This plate carries a 150 kg underwater vehicle, slung from one crane hook. Sea water; 12 a year. Centre datum, mm, x port, y aft.

Below, M6: level thrusters (±217,-343) (±144,-301) (±280,243) (±207,201); upright thrusters (±116,-8) (±116,28), 156 ducts (±212,10); camera head (±39,-339) (±39,-291); housing (±97,130) (±97,260); oil block (±27,-155). Cable ties M5, anywhere.

Side frames stand below, M8 screws from above (±325,±140) (±325,±420). Above: foam M8 (±255,-325) (±100,-85) (±150,260); lifting post M12 (0,-20), washer 37; tether M8 (±24,11) (±24,79), lead (0,45) with a 28 plug; sonar M6 (94,-240) (150,-240), plug between; beacon M6 (-262,395) (-226,395); strobe M6 (0,420); pillars M6 (±72,-330) (±250,130); guard posts M5, four 55 round sonar from 60°, four 39 round beacon from 30°; nose camera M6 (±42,-380), 57 body forward of -245.

Fairing 676×948, nose recess 44 deep; fenders M6, sides y=-434 to 406 by 210, bow x=±156,±278. Foam plugs 80×160: (-250,-200) (-140,-200) (250,-200), crosswise (±215,-400).

Nearly everything on the vehicle is screwed to this plate, so it must hold threads, resist the sea and cost no lift. Polypropylene does all three: it floats and cannot corrode. It is routed from 40 mm sheet, and the edge holes are drilled and tapped in a jig.

The thickness comes from the threads. M6 holes from below are tapped 29 mm deep, nearly five diameters, and still end blind. The fenders' M6 threads lie at mid-thickness in the edges.

At the lifting post, twice the vehicle's weight is 2 × 150 × 9.81 = 2,940 N. Under a 37 mm washer that is 3.2 MPa, which the plastic bears easily.

The frames' M8 heads sink into 20 mm counterbores, so the foam lies flat over them. The foam's windows are 1 mm larger all round than the plugs. A 60 mm slot from the bow takes the nose camera, and two more windows open the stern. All inside corners have a radius of 12 mm or more, which a 16 mm cutter can turn in.

CAD program (build123d, mm):

```python
"""Top plate. Thrusters, head and electronics housing are bolted to it from below, so that each comes off with the float in place."""

import math
from build123d import *

LENGTH, WIDTH = 992, 720
FENDER_T = 22
HALF_L, HALF_W, CORNER_R = LENGTH / 2 - FENDER_T, WIDTH / 2 - FENDER_T, 30
PLATE_T = 20
SIDE_OUT = 335
SIDE_IN = SIDE_OUT - PLATE_T
TOP_Z = 538
TOP_T = 40
TOP_SCREWS = (-420, -140, 140, 420)
FENDER_SIDE_SCREWS = [-434 + 210 * k for k in range(5)]
FENDER_FRONT_SCREWS = (156, 278)
NOSE_MOUTH, NOSE_BACK, NOSE_Y, NOSE_R = 104, 46, -430, 25
WELL = (212, 10)
WELL_D = 156
FOAM_PLUGS, FOAM_PLUG = [(x, -200, 0) for x in (-250, -140, 250)] + [(s * 215, -400, 90) for s in (-1, 1)], (80, 160, 25)  # x, y and turn: they fill windows in the top plate
PILLARS = [(s * x, y) for x, y in ((72, -330), (250, 130)) for s in (-1, 1)]
FLOAT_BOLTS = [(s * x, y) for x, y in ((255, -325), (100, -85), (150, 260)) for s in (-1, 1)]
SONAR = (122, -240)
SONAR_PCD = 110
SONAR_SCREW = 28
BEACON = (-244, 395)
BEACON_PCD = 78
STROBE = (0, 420)
POST_TURN = 60
LIFT_Y = -20
TETHER_Y = 45
TETHER_SCREWS = [(x, y) for x in (-24, 24) for y in (-34, 34)]
VECTOR, THRUSTER_Z, UPRIGHT_Z = 30, 455, 590
BOW_NOZZLE, STERN_NOZZLE = (242, -216), (182, 328)
SADDLE_Z = 110
SADDLE_T = 25
SADDLE_SCREW = 42
BRACKET_SCREWS = [(s * 18, WELL_D / 2 + 18) for s in (-1, 1)]
HEAD_Y = -315
FLANGE_SCREWS = [(x, y) for x in (-39, 39) for y in (-24, 24)]
NAV_Y = -450
NAV_SLOT = (30, -245)
NAV_GRIP = 70
NAV_SCREW = 42
CRADLES = (130, 260)
CRADLE_SCREW = 97
BOTH = (1, -1)
TO_PORT = (1,)
TO_STARBOARD = (-1,)
TIES = {"waist": (BOTH, (66, -165), -90, (7, 6)), "bow": (BOTH, (62, -275), -90, (6, 7, 6)), "nose": (BOTH, (95, -386), -60, (6, 7, 6)), "front": (BOTH, (168, -452), -5, (6, 7, 6)),
        "corner": (BOTH, (305, -420), 80, (6,)), "lamp": (BOTH, (300, -345), 100, (6,)), "stern": (BOTH, (70, 30), 90, (6, 7)), "sonar": (TO_PORT, (88, -165), -80, (7,)),
        "well": (TO_STARBOARD, (89, 45), 90, (10, 6)), "cradle": (TO_STARBOARD, (126, 140), 85, (10, 6)), "quarter": (TO_STARBOARD, (120, 290), 90, (6,)), "transom": (TO_STARBOARD, (170, 452), 0, (6,))}
OIL_BLOCK_Y = -150
OIL_BLOCK_SCREW = (27, -5)
FOOT_SCREW = 18  # half the pitch of the beacon's two screws
PITCH = {2.5: 0.45, 3: 0.5, 4: 0.7, 5: 0.8, 6: 1, 8: 1.25, 10: 1.5, 12: 1.75, 20: 1.5, 24: 1.5}
CLEAR = {2.5: 2.9, 3: 3.4, 4: 4.5, 5: 5.5, 6: 6.6, 8: 9, 12: 13.5}
TAP_DRILL = {2.5: 2.05, 3: 2.5, 4: 3.3, 5: 4.2, 6: 5, 8: 6.8, 10: 8.5, 12: 10.2, 20: 18.5, 24: 22.5}
X, Y, Z = Vector(1, 0, 0), Vector(0, 1, 0), Vector(0, 0, 1)


def polar(r, angle):
    return r * math.cos(math.radians(angle)), r * math.sin(math.radians(angle))


def circle_of(pcd, count, turn=0, centre=(0, 0)):
    return [tuple(c + p for c, p in zip(centre, polar(pcd / 2, turn + 360 * k / count))) for k in range(count)]


def level(spots, z):
    return [(p[0], p[1], z) for p in map(tuple, spots)]


def at(origin=(0, 0, 0), z=Z, x=None):
    """A place whose z axis points along z."""
    return Plane(origin, x_dir=x or (Y if abs(Vector(z).normalized().X) > 0.99 else X - Vector(z).normalized() * Vector(z).normalized().X), z_dir=z).location


def outline(corners, z=0):
    """A face through corners (x, y) or (x, y, radius)."""
    spots, ends = [Vector(c[0], c[1], z) for c in corners], []
    for k, (corner, p) in enumerate(zip(corners, spots)):
        if len(corner) < 3 or not corner[2]:
            ends.append((p,))
            continue
        a, b = (spots[k - 1] - p).normalized(), (spots[(k + 1) % len(spots)] - p).normalized()
        half, r = math.acos(a.dot(b)) / 2, corner[2]
        ends.append((p + a * (r / math.tan(half)), p + (a + b).normalized() * (r / math.sin(half) - r), p + b * (r / math.tan(half))))
    edges = []
    for here, after in zip(ends, ends[1:] + ends[:1]):
        edges += [Edge.make_three_point_arc(*here)] if len(here) > 1 else []
        edges += [Edge.make_line(here[-1], after[0])] if (here[-1] - after[0]).length > 1e-6 else []
    return Face(Wire(edges))


def hull(circles, z=0):
    """The face inside a band round circles (x, y, radius), listed anticlockwise."""
    ways = [math.degrees(math.atan2(b[1] - a[1], b[0] - a[0]) - math.acos((a[2] - b[2]) / math.dist(a[:2], b[:2]))) for a, b in zip(circles, circles[1:] + circles[:1])]
    on = lambda c, angle: Vector(c[0], c[1], z) + Vector(*polar(c[2], angle))
    edges = []
    for k, c in enumerate(circles):
        start, end = ways[k - 1], ways[k]
        edges += [Edge.make_three_point_arc(on(c, start), on(c, start + (end - start) % 360 / 2), on(c, end)), Edge.make_line(on(c, end), on(circles[(k + 1) % len(circles)], end))]
    return Face(Wire(edges))


def oblong(x0, x1, y0, y1, r=0, z=0):
    return outline([(x0, y0, r), (x1, y0, r), (x1, y1, r), (x0, y1, r)], z)


def disc(d, centre=(0, 0), z=0):
    return Face(Wire.make_circle(d / 2, Plane((*centre, z))))


def mirrored(half):
    """Corners of a whole outline from those of its +x half."""
    return half + [(-c[0], *c[1:]) for c in reversed(half)]


def section(corners):
    """A turned profile from corners (diameter, z) or (diameter, z, radius)."""
    return outline([(c[0] / 2, *c[1:]) for c in corners]).moved(Plane.XZ.location)


def pad(faces, height, mode=Mode.ADD):
    extrude(faces, height, dir=Z, mode=mode)


def pocket(faces, height):
    pad(faces, height, Mode.SUBTRACT)


holes = []  # each hole as it is cut, for the machines' programs


def bore(points, way, corners, **sizes):
    holes.extend(dict(sizes, at=Vector(p), way=way) for p in points)
    cutter = Solid.revolve(section([(d, -depth) for d, depth in corners]), 360, Axis.Z)
    add([cutter.moved(at(p, -way)) for p in points], mode=Mode.SUBTRACT)


def drill(points, d, depth, way=-Z, head=None, sink=0, blind=False):
    """Plain holes. head: diameter and depth of a counterbore; sink: diameter of a 90 degree countersink."""
    mouth = [(head[0], 0), head, (d, head[1])] if head else [(sink, 0), (d, (sink - d) / 2)] if sink else [(d, 0)]
    bore(points, way, [(0, 0), *mouth, (d, depth), (0, depth + 0.3 * d * blind)], d=d, depth=depth, head=head, sink=sink, blind=blind)


def tap(points, d, depth, way=-Z, through=False):
    """Tapped holes; a blind one is drilled three pitches deeper than its thread."""
    core, deep = TAP_DRILL[d], depth + 3 * PITCH[d]
    bore(points, way, [(0, 0), (d, 0), (d, depth), *([(0, depth)] if through else [(core, depth), (core, deep), (0, deep + 0.3 * core)])],
         d=core, depth=depth if through else deep, tap=d, tap_depth=depth, blind=not through)


def unit_screws(centre, z, along=X, half=FOOT_SCREW):
    """The two screws under a bought unit."""
    return [Vector(*centre, z) + along * (s * half) for s in (-1, 1)]


def plan(inset=0, z=0):
    """The outline of the top plate, with the recess in its nose."""
    w, l, lean = HALF_W - inset, HALF_L - inset, inset * 0.35
    return outline(mirrored([(NOSE_BACK + lean, NOSE_Y + inset, NOSE_R + inset), (NOSE_MOUTH + lean, -l, 12), (w, -l, CORNER_R - inset), (w, l, CORNER_R - inset)]), z)


def wells(d):
    return [disc(d, (s * WELL[0], WELL[1])) for s in (-1, 1)]


def thruster_places():
    """Each thruster's place and hand. Its y points to what it hangs from."""
    places = {}
    for side, s in (("port", 1), ("starboard", -1)):
        for end, (x, y), inward in (("bow", BOW_NOZZLE, 1), ("stern", STERN_NOZZLE, -1)):
            way = Vector(*polar(1, -90 - s * inward * VECTOR))
            places[f"{side} {end}"] = at((s * x, y, THRUSTER_Z), way, Z.cross(way)), s * inward
        places[f"{side} upright"] = at((s * WELL[0], WELL[1], UPRIGHT_Z), -Z, Y * -s), s
    return places


def point(place, *p):
    return (place * Location(Vector(*p))).position


def hanger_screws(name):
    place = thruster_places()[name][0]
    local = [(x, y, 0) for x, y in BRACKET_SCREWS] if "upright" in name else [(s * SADDLE_SCREW, 0, SADDLE_Z + SADDLE_T / 2) for s in (-1, 1)]
    return [(point(place, *p).X, point(place, *p).Y) for p in local]


FRAME_SCREWS = [(s * (SIDE_IN + PLATE_T / 2), y) for s in (-1, 1) for y in TOP_SCREWS]
HEAD_SCREWS = [(x, HEAD_Y + y) for x, y in FLANGE_SCREWS]
SONAR_POSTS, BEACON_POSTS = circle_of(SONAR_PCD, 4, POST_TURN, SONAR), circle_of(BEACON_PCD, 4, POST_TURN - 30, BEACON)
CRADLE_SCREWS = [(s * CRADLE_SCREW, y) for y in CRADLES for s in (-1, 1)]
NAV_SCREWS = [(s * NAV_SCREW, NAV_Y + NAV_GRIP) for s in (-1, 1)]
OIL_BLOCK_SCREWS = [(s * OIL_BLOCK_SCREW[0], OIL_BLOCK_Y + OIL_BLOCK_SCREW[1]) for s in (-1, 1)]
MOUNTS = {(name, s): at((s * x, y, TOP_Z), -Z, (s * polar(1, turn + 90)[0], polar(1, turn + 90)[1], 0)) for name, (sides, (x, y), turn, _) in TIES.items() for s in sides}
COUNTERBORE = {6: (19, 8), 8: (20, 10)}
PLUG_PLACES = [Pos(x, y) * Rot(0, 0, turn) for x, y, turn in FOAM_PLUGS]


def plug_window(gap):
    w, l, r = FOAM_PLUG
    return oblong(-w / 2 - gap, w / 2 + gap, -l / 2 - gap, l / 2 + gap, r + gap)


top = lambda spots: level(spots, TOP_T)
with BuildPart() as part:
    pad(plan(), TOP_T)
    pocket(wells(WELL_D) + [oblong(-NAV_SLOT[0], NAV_SLOT[0], -HALF_L, NAV_SLOT[1], 12)], TOP_T)
    pocket([plug_window(1).moved(p) for p in PLUG_PLACES] + [oblong(-170, -45, 305, 435, 30), oblong(45, 290, 305, 435, 30)], TOP_T)
    pocket([disc(26, SONAR), hull([(0, TETHER_Y - 20, 16), (0, TETHER_Y, 16)])], TOP_T)  # the plugs of the sonar's and the termination's leads pass here
    drill(top(FRAME_SCREWS), CLEAR[8], TOP_T, head=COUNTERBORE[8])
    tap(level(HEAD_SCREWS + CRADLE_SCREWS + OIL_BLOCK_SCREWS + [p for name in thruster_places() for p in hanger_screws(name)], 0), 6, 29, Z)
    tap(level([mount.position for mount in MOUNTS.values()], 0), 5, 12, Z)
    drill(top(PILLARS + unit_screws(SONAR, 0, half=SONAR_SCREW) + unit_screws(BEACON, 0) + [STROBE]), CLEAR[6], TOP_T)
    drill([(x, TETHER_Y + y, TOP_T) for x, y in TETHER_SCREWS], CLEAR[8], TOP_T)
    drill(top(SONAR_POSTS + BEACON_POSTS), CLEAR[5], TOP_T)
    drill(top([(0, LIFT_Y)]), CLEAR[12], TOP_T)
    tap(top(NAV_SCREWS), 6, 20)
    tap(top(FLOAT_BOLTS), 8, 22)
    for s in (-1, 1):
        tap([(s * HALF_W, y, TOP_T / 2) for y in FENDER_SIDE_SCREWS], 6, 20, X * -s)
        tap([(s * x, -HALF_L, TOP_T / 2) for x in FENDER_FRONT_SCREWS], 6, 20, Y)

result = part.part
```
